Where a 12.7 mm water tube passes from a vacuum pump into the air, an O-ring of 5.33 mm cord seals round it in a 21 mm bore, and this part supports that O-ring on its vacuum side and helps to centre the tube. It rests on a ledge that is open to 19.5 mm; the nose of the outer follower begins 10 mm from the ledge and guides the tube in a 12.9 mm bore for another 3 mm, and the O-ring spreads to about 6.4 mm between the two. Air pushes the O-ring inward with 22 N, heat makes the tube lean by up to 0.8°, the part is pushed out from inside at each cleaning, and 120 a year are needed.

This ring must close the gaps that the O-ring could be pushed into, yet let the tube lean.

Its bore is 12.9 mm. The ring and the follower guide the tube over 13 mm in all, and 0.1 mm of play at each end allows a lean of 0.2 / 13, or 0.9°. 

The outside is 20.9 mm, loose enough in the 21 mm bore to be pushed out from inside. It overlaps the ledge by 0.7 mm all round, and the 22 N of air load press on 44 mm² there, or 0.5 MPa. At 3 mm thick it leaves 7 mm for the O-ring, which spreads to about 6.4.

It lies on the vacuum side, so it is bare stainless steel 304, which gives off no zinc or lead as a free-cutting brass could. Both diameters are turned in one chucking and so run true.

The model, in OpenSCAD:

```openscad
// Guide ring. It backs the O-ring against the vacuum, and with the follower's nose centres the tube.
// Both lands are short, so that the tube can lean by the 0.8 degrees that heat tilts it.

$fn = 96;

GUIDE_D = 20.9;
GUIDE_T = 3;
GUIDE_BORE = 12.9;

linear_extrude(GUIDE_T)
    difference() {
        circle(d = GUIDE_D);
        circle(d = GUIDE_BORE);
    }
```
